A motor charges the closing spring of a circuit breaker by turning a camshaft. This part works the switch that stops the motor.

- Datum: the camshaft's axis, seen from the front with the shaft latched. It turns clockwise only, at up to about 35 rad/s.
- Shaft: hexagon, 40.9 mm across flats, one flat facing up.
- The part fills a 20 mm gap in a clamped stack, between a 62 mm spacer in front and a flywheel behind.
- Switch: above the axis, its case 78 mm up. The 8 mm round-tipped plunger points down, 5 mm behind the gap's front. Its tip is 64 mm from the axis when pressed, 60 mm when released.
- The crank passes dead centre 6° before the latch. The switch must stay pressed until then, and be released at the latch.
- Dry cabinet, -25 to +40 °C, 10,000 operations.
- 300 a year.

The switch may let go only in the last 6° of the turn. Any earlier, the motor would stop with the crank short of dead centre.

A rim of 64 mm radius keeps the plunger pressed. A notch with a flat floor, 60 mm from the axis, releases it. The notch's steep side stands 4.5 mm past the plunger's centre at the latch. That is 4.5 / 64 rad, or 4°, so the drop comes after dead centre, and the latched plunger still has 0.5 mm beside it.

The other end has no step. The floor simply runs out into the rim, so on closing the plunger climbs a slope of 20° at most. A step there would catch it from the side.

Only a switch plunger loads the part, so S355 plate will do, 20 mm thick to fill the stack. It is laser cut, the hexagon is broached to 41.06 mm, and it is tumbled and zinc plated.

The part in build123d (millimetres):

```python
"""Switch cam. The switch's plunger drops into its notch in the last four degrees before the latch, when the crank is past dead centre."""

from math import cos, radians, sin
from build123d import *

Z = Vector(0, 0, 1)
ON_BASE = (Align.CENTER, Align.CENTER, Align.MIN)
CUT = Mode.SUBTRACT


def polar(r, angle, about=(0, 0)):
    return about[0] + r * cos(radians(angle)), about[1] + r * sin(radians(angle))


def circle_of(d, count, start=0, about=(0, 0)):
    return [polar(d / 2, start + k * 360 / count, about) for k in range(count)]


RUN = 0.06
HEX_ROOT = 1
LEVER_T = 20
END_HEX = 41
LIMIT_TRAVEL = 4
SWITCH_CAM_R = 64


def outline(points, plane=Plane.XY):
    """A closed outline; a third number rounds that corner."""
    with BuildSketch(plane) as sketch:
        Polygon(*[p[:2] for p in points], align=None)
        for u, v, radius in [p for p in points if len(p) == 3]:
            fillet(sketch.vertices().sort_by_distance((u, v, 0))[0], radius)
    return sketch.sketch


def slab(sketch, z0, z1, mode=Mode.ADD):
    extrude(Pos(0, 0, z0) * sketch, z1 - z0, dir=Z, mode=mode)


def boss(d, length, places=((0, 0, 0),), along=Z, mode=Mode.ADD):
    with Locations(*[Plane(Vector(*p), z_dir=along).location for p in places]):
        Cylinder(d / 2, length, align=ON_BASE, mode=mode)


def hex_hole(flats, t=LEVER_T, turned_by=0):
    slab(outline([(*p, HEX_ROOT) for p in circle_of((flats + RUN) / cos(radians(30)), 6, turned_by)]), 0, t, CUT)


r, floor, edge = SWITCH_CAM_R, SWITCH_CAM_R - LIMIT_TRAVEL, 4.5
with BuildPart() as part:
    boss(2 * r, LEVER_T)
    slab(outline([(edge, floor, 2), (edge, r), (-r, r), (-r, floor)]), 0, LEVER_T, CUT)
    hex_hole(END_HEX)

result = part.part
```
